Needed: 50,000 wheels a year for a servo gear that must reach over a fixed plastic tower. Heights are from the underside of the teeth, on the wheel's own axis. The tower is 4.9 mm across, and the bush in it ends at 2.85 mm. The wheel is driven at 9:32 by a nine-tooth pinion of module 0.3 with +0.5 profile shift, 6.15 mm away, whose teeth end at 1.45 mm. From 1.5 mm up, another gear 5.55 mm across turns on that same axis. The wheel drives a coaxial pinion whose seat starts at 2.95 mm and is 2 mm long: eight teeth of module 0.3 with +0.55 profile shift, turned down to 2.7 mm. A further wheel passes overhead at 5.25 mm. Stall torque is 93 mN m.

The teeth must sit low and the pinion high, with a tower between them, so the wheel takes the form of a hat. The brim has 32 teeth, 9.9 mm across and 1.2 thick. The crown is 6.3 mm outside and 5.3 inside, clearing the tower by 0.2 mm and the neighbouring gear by 6.15 − 2.775 − 3.15 = 0.225 mm.

That leaves a 0.5 mm wall, which is ample: 93 N mm / (2π × 2.9² × 0.5) is about 3.5 MPa in shear.

The tooth force is only 93 / 4.8 = 19 N, so tempered 42CrMo4 bar will do. It is turned and hobbed in that state, and the thin crown never goes through a hardening furnace where it could distort.

The roof is 2 mm thick, the full length of the pinion's seat. Its splined hole is 0.02 mm tight on those teeth. The top, at 4.95 mm, runs 0.3 mm under the wheel overhead.

The part in FreeCAD (millimetres):

```python
"""Second wheel."""

import math

import FreeCAD as App
import Part
from FreeCAD import Vector

Z_DECK = 14.6
PLAY = 0.05
LEAD_IN = 0.2


class Teeth:
    """Involute spur teeth. tip_d is the turned blank; thinning comes off each tooth, for backlash."""

    def __init__(self, module, count, shift, tip_d, thinning, pressure_angle=20):
        self.module = module
        self.count = count
        self.shift = shift
        self.tip_d = tip_d
        self.thinning = thinning
        self.pressure_angle = pressure_angle

    @property
    def pitch_d(self):
        return self.module * self.count

    @property
    def root_d(self):
        return self.module * (self.count - 2.5 + 2 * self.shift)


SECOND_WHEEL = Teeth(0.3, 32, -0.5, 9.9, 0.015)
SECOND_PINION = Teeth(0.3, 8, 0.55, 3.2, 0.01)
FIRST_FACE = 1.0
SECOND_FACE = 1.2
OUTPUT_FACE = 3.4
SECOND_STUB_D = 2.7
PRESS = 0.02
HAT_D, HAT_BORE_D, HAT_TOP = 6.3, 5.3, 2.0  # the second wheel covers the tower
BUSH_L = 1.6
GEAR_GAP = 0.3
Z_LOWER_BUSH = Z_DECK + 0.6
Z_FIRST = Z_LOWER_BUSH + BUSH_L + PLAY
Z_SECOND = Z_FIRST + FIRST_FACE + GEAR_GAP
Z_THIRD = Z_SECOND + SECOND_FACE + GEAR_GAP
Z_OUTPUT_WHEEL = Z_THIRD + PLAY
Z_THIRD_WHEEL = Z_OUTPUT_WHEEL + OUTPUT_FACE + GEAR_GAP
Z_SECOND_PINION = Z_THIRD_WHEEL - GEAR_GAP - HAT_TOP


def tooth_gaps(teeth, height, thinner=0, deeper=0):
    """The involute gaps that the hob takes from a blank, with round roots; a tooth is left on +X."""
    angle = math.radians(teeth.pressure_angle)
    base_r = teeth.pitch_d / 2 * math.cos(angle)
    root_r = teeth.root_d / 2 - deeper
    outer_r = teeth.tip_d / 2 + 0.02
    thickness = teeth.module * (math.pi / 2 + 2 * teeth.shift * math.tan(angle)) - teeth.thinning - thinner
    foot_r = root_r + 0.2 * teeth.module
    start_r = max(foot_r, base_r)

    def on_flank(r):
        roll = math.acos(min(base_r / r, 1))
        half_gap = (math.pi / teeth.count - thickness / teeth.pitch_d
                    - math.tan(angle) + angle + math.tan(roll) - roll)
        return Vector(r * math.cos(half_gap), r * math.sin(half_gap), 0)

    foot = on_flank(foot_r)
    flank = [on_flank(start_r + (outer_r - start_r) * k / 4) for k in range(5)]
    root = Part.Arc(Vector(foot.x, -foot.y, 0), Vector(root_r, 0, 0), foot).toShape()
    side = []
    if start_r > foot_r:
        side.append(Part.LineSegment(foot, flank[0]).toShape())
    spline = Part.BSplineCurve()
    spline.interpolate(flank)
    side.append(spline.toShape())
    side.append(Part.LineSegment(flank[-1], Vector(outer_r + 0.1, 0, 0)).toShape())
    other_side = [e.mirror(Vector(0, 0, 0), Vector(0, 1, 0)) for e in reversed(side)]

    gap = Part.Face(Part.Wire([root] + side + other_side)).extrude(Vector(0, 0, height))
    return [gap.rotated(Vector(0, 0, 0), Vector(0, 0, 1), (k + 0.5) * 360 / teeth.count)
            for k in range(teeth.count)]


def stub_hole(pinion, stub_d, press, height):
    """The splined hole of a wheel: its pinion's stub, less the interference."""
    hole = Part.makeCylinder((stub_d - press) / 2, height)
    return hole.cut(tooth_gaps(pinion, height, press, press / 2))


HAT_H = Z_SECOND_PINION + HAT_TOP - Z_SECOND

hat = Part.makeCylinder(HAT_D / 2, HAT_H)
hat = hat.makeChamfer(LEAD_IN, [e for e in hat.Edges if e.CenterOfMass.z > HAT_H - LEAD_IN])
gear = Part.makeCylinder(SECOND_WHEEL.tip_d / 2, SECOND_FACE).fuse(hat).removeSplitter()
gear = gear.cut(Part.makeCylinder(HAT_BORE_D / 2, HAT_H - HAT_TOP))
gear = gear.cut(tooth_gaps(SECOND_WHEEL, SECOND_FACE))
gear = gear.cut(stub_hole(SECOND_PINION, SECOND_STUB_D, PRESS, HAT_H))

result = gear
Part.show(result)
```
